- Holds a swinging finger and its small gear motor at the front of a telescopic arm. One piece should fit both arms.
- Datum: the finger's axis, at the finger's front face; x outward, y back along the axis, z up.
- The finger is 10 thick and 22 wide at its root. It swings 90°, from hanging down to pointing inward.
- Its 8 shaft runs in two flanged plastic bushes: 10 outside, 6.5 long under a flange 1 thick.
- Motor: flange face at y 38, four M3 screws at ±12.
- Arm plate: outer face at x −16, front edge at y 12; two M4 screws at y 20, z ±10.
- The arm slides out through a gap that ends at x 22.
- A tote pulls the finger forward with 112 N, 300 at peak, up to 87 from its axis. The motor must not feel that pull.
- 400 a year.

The finger has to swing inward past the arm plate, so its fork sits just ahead of the plate's edge and the body bolts on behind. The slot is 12.55 wide. In front it leaves the bush flange and 0.05, behind it the flange and 0.5, so a pull always lands on the front flange and never on the motor.

The finger's 9.7 N m puts about 510 N on each bush. Front and rear ears are joined only by a bridge, 6 thick and 34 high, outside the slot. That is the weakest section, at about 50 MPa and 130 at peak, which 6061-T6 bears. The seat runs on 18 behind the M4 screws, so each is pulled with only some 220 N.

It is milled from bar with the fork upward, and the bore is reamed through both ears at once. Being symmetric in height, it turns over for the other arm.

The part in build123d (millimetres):

```python
"""Finger knuckle. The finger's axis is y, through the origin; its front face, the brief's y 0, lies at y = 48 here. The fork opens to -x. Symmetric in z, so that it serves both arms."""

import math
from build123d import *

RAIL_15 = dict(w=15, h=10, waist=12.6, pitch=40, screw=3, hole=3.5, head=6, sink=4.5, height=16, gap=4, width=32, length=42, steel=26.7, along=20, across=25, deep=4)
MIDDLE_X = 217
TIP_OUT = MIDDLE_X - RAIL_15["height"]
FINGER_X = 217
FINGER_Z = 572
FINGER_Y = 48
FINGER_T = 10
KNUCKLE_Y, KNUCKLE_HALF, KNUCKLE_OUT = (39, 86), 17, 236
KNUCKLE_SCREWS, ACTUATOR_SCREW = [(68, FINGER_Z + z) for z in (-10, 10)], 12
PITCH = {3: 0.5, 4: 0.7, 5: 0.8, 6: 1, 8: 1.25, 10: 1.5, 12: 1.75}
CORE = {3: 2.5, 4: 3.3, 5: 4.2, 6: 5, 8: 6.8, 10: 8.5, 12: 10.2}
LEFT = (-1, 0, 0)
BACK = (0, 1, 0)
FRONT = (0, -1, 0)
SIDES = (1, -1)
UNDER = (Align.CENTER, Align.CENTER, Align.MAX)
CUT = Mode.SUBTRACT


def outline(corners):
    """A face through corners (x, y), or (x, y, radius) where one is rounded."""
    stops = []
    for before, here, after in zip(corners[-1:] + corners[:-1], corners, corners[1:] + corners[:1]):
        at = Vector(here[:2])
        if len(here) < 3 or not here[2]:
            stops.append([at])
            continue
        a, b = (Vector(before[:2]) - at).normalized(), (Vector(after[:2]) - at).normalized()
        half = math.acos(a.dot(b)) / 2
        leg = here[2] / math.tan(half)
        stops.append([at + a * leg, at + (a + b).normalized() * (here[2] / math.sin(half) - here[2]), at + b * leg])
    edges = []
    for here, after in zip(stops, stops[1:] + stops[:1]):
        if len(here) == 3:
            edges.append(Edge.make_three_point_arc(*here))
        if (after[0] - here[-1]).length > 1e-6:
            edges.append(Edge.make_line(here[-1], after[0]))
    face = Face(Wire(edges))
    return face if face.normal_at().Z > 0 else -face


def rect(x0, x1, y0, y1, r=0):
    return [(x0, y0, r), (x1, y0, r), (x1, y1, r), (x0, y1, r)]


def prism(face, plane, start, end, mode=Mode.ADD):
    """Extrudes a face, or a list of corners, from start to end along the plane's normal."""
    face = outline(face) if isinstance(face, list) else face
    extrude(plane.offset(start) * face, amount=end - start, dir=plane.z_dir, mode=mode)


def block(x0, x1, y0, y1, z0, z1, r=0, mode=Mode.ADD):
    prism(rect(x0, x1, y0, y1, r), Plane.XY, z0, z1, mode)


def facing(way, points):
    """Places whose z axis points along way."""
    return [Plane(p, z_dir=way).location for p in points]


def holes(way, points, d, depth):
    """Holes that start at points, in a face that looks along way."""
    with Locations(*facing(way, points)):
        Cylinder(d / 2, depth, align=UNDER, mode=CUT)


def tapped(way, points, m, depth):
    """Blind threads: the tap drill goes three pitches deeper and ends in its point."""
    r, floor = CORE[m] / 2, depth + 3 * PITCH[m]
    hole = Solid.revolve(Plane.XZ * outline([(0, 0), (0, -floor - 0.6 * r), (r, -floor), (r, -depth), (m / 2, -depth), (m / 2, 0)]), 360, Axis.Z)
    add([place * hole for place in facing(way, points)], mode=CUT)


ACTUATOR_SCREWS = [(i * ACTUATOR_SCREW, j * ACTUATOR_SCREW) for i in SIDES for j in SIDES]
KNUCKLE_X, FORK_Y, FORK_X, FINGER_BUSH_D = (TIP_OUT - FINGER_X, KNUCKLE_OUT - FINGER_X), (FINGER_Y - 1.05, FINGER_Y + FINGER_T + 1.5), 13, 10  # the front bush's flange takes the finger's pull

(inner, outer), (front, back) = KNUCKLE_X, KNUCKLE_Y
with BuildPart() as knuckle:
    block(inner, outer, front, back, -KNUCKLE_HALF, KNUCKLE_HALF)
    block(inner, FORK_X, *FORK_Y, -KNUCKLE_HALF, KNUCKLE_HALF, mode=CUT)
    holes(FRONT, [(0, front, 0)], FINGER_BUSH_D, back - front)
    tapped(BACK, [(x, back, z) for x, z in ACTUATOR_SCREWS], 3, 8)
    tapped(LEFT, [(inner, y, z - FINGER_Z) for y, z in KNUCKLE_SCREWS], 4, 9)

result = knuckle.part
```
